Inside a small air valve, a thin stem slides through an O-ring that keeps the pressure in. This part holds the O-ring down in its seat and gives the plunger's return spring a place to stand.

- Datum: the flat floor of the plunger's bore, which is 8 mm wide.
- The O-ring, 1.5 x 1 mm, lies below the datum in a seat 3.3 mm wide and 1.3 mm deep.
- The stem is 1.6 mm thick, slides up and down, and must not rub on this part. Air that passes the O-ring when the valve vents has to escape along it. This begins 1.4 mm above working height, where the stem's taper leaves the O-ring; a 0.5 mm jet feeds that air.
- The spring is 6 mm outside and 4.8 mm inside. It presses down with 5.8 N at the table's working height, and with 0.55 N less for each millimetre that the plunger rises from there, up to 2.1 mm.
- The plunger's skirt, 6.4 mm inside, comes down to 1.3 mm above the datum.
- An exhaust hole in the bore's wall begins 1.25 mm above the datum and must stay open.
- Up to 0.7 MPa under the O-ring.
- Clean air, 5 to 40 °C; 300 pieces a year.

No thread or press fit is needed, because the spring holds this part down. At 0.7 MPa the air lifts the O-ring with 0.7 × π/4 × (3.3² − 1.6²) = 4.6 N, and the spring presses with 5.8 N at working height. When the O-ring begins to let air past, 1.4 mm higher, the spring still presses with 5.8 − 1.4 × 0.55 = 5.0 N. At the top of the plunger's travel it has only 5.8 − 2.1 × 0.55 = 4.6 N, no more than the full lift, but by then the air escapes faster than the 0.5 mm jet feeds it, and its pressure has dropped. The part can be lifted out when the O-ring is changed.

It is a disc with a spigot, turned from brass C360 and tumbled. The disc is 7.9 mm wide, so the 8 mm bore centres it. It is 1 mm thick, which keeps it 0.3 mm under the plunger's lowest point and below the exhaust hole.

The spigot is 4.5 mm wide and rises 3 mm above the disc. It stands inside the spring and keeps it off the stem.

The 1.9 mm hole clears the stem by 0.15 mm all round. That leaves π/4 × (1.9² − 1.6²) = 0.8 mm² for venting air, yet the O-ring cannot pass. The face toward the O-ring is finished in a second set-up.

The model, in build123d:

```python
"""Stem gland. Seats the plunger's spring, which holds it down over the stem's O-ring"""

from build123d import *

GLAND_D, GLAND_T, GLAND_BORE, GLAND_SPIGOT, GLAND_L = 7.9, 1, 1.9, 4.5, 4
FINE_EDGE = 0.25
UP = (Align.CENTER, Align.CENTER, Align.MIN)


def rims(part, z):
    """The round edges at height z, from the smallest to the largest."""
    return part.edges().filter_by(GeomType.CIRCLE).filter_by_position(Axis.Z, z - 0.01, z + 0.01).sort_by(SortBy.RADIUS)


with BuildPart() as gland:
    Cylinder(GLAND_D / 2, GLAND_T, align=UP)
    Cylinder(GLAND_SPIGOT / 2, GLAND_L, align=UP)
    chamfer(rims(gland, 0) + rims(gland, GLAND_L), FINE_EDGE)
    Hole(GLAND_BORE / 2)

result = gland.part
```
